This piece ties a robot's steel stand to a concrete floor. Each stand has four, so 1,600 a year.

It lies on the floor and is welded to the outer face of the stand's upright end plate, which is 6 mm thick. Measure from that face: an M16 wedge anchor stands 42 mm out, with a 30 mm washer and a 24 mm nut. An upright stiffener, 6 mm thick and 74 mm long, is welded on top, square to the end plate. Its near face is 37 mm to one side of the anchor's axis.

When the robot brakes hard, the anchor holds the stand down with up to 3 kN and sideways with 1.3 kN. The floor in front is free for 100 mm.

The stand tries to lift at the weld while the anchor holds 42 mm further out, so the lug bends most at its root. I cut it from 12 mm S235, which welds readily to the stand. At 110 mm wide, the root sees 3,000 × 42 / (110 × 12² / 6) = 48 MPa, even if the stiffener did nothing.

The width also comes from the stiffener: its far face is 43 mm from the anchor's axis, so a half width of 55 mm leaves 12 mm outside it for a fillet weld. The length of 80 mm carries the lug 6 mm past the stiffener's end, for the weld there.

The hole is 18 mm, which gives an M16 anchor 1 mm all round for drilling error in concrete. The two outer corners are rounded to 12 mm, since people walk past them. A flat laser-cut blank needs no other work.

The part in FreeCAD (millimetres):

```python
"""Anchor lug."""

import FreeCAD as App
import Part
from FreeCAD import Vector

CLEARANCE = {3: 3.4, 4: 4.5, 5: 5.5, 6: 6.6, 8: 9, 10: 11, 16: 18, 20: 22}
LUG_LENGTH = 80
LUG_WIDTH = 110
LUG_PLATE = 12
LUG_HOLE_X = 42

w = LUG_WIDTH / 2

blank = Part.makeBox(LUG_LENGTH, LUG_WIDTH, LUG_PLATE, Vector(0, -w, 0))
corners = [e for e in blank.Edges if e.CenterOfMass.x > LUG_LENGTH - 0.1 and abs(e.CenterOfMass.y) > w - 0.1]
blank = blank.makeFillet(12, corners)

hole = Part.makeCylinder(CLEARANCE[16] / 2, LUG_PLATE + 2, Vector(LUG_HOLE_X, 0, -1))

result = blank.cut(hole)
Part.show(result)
```
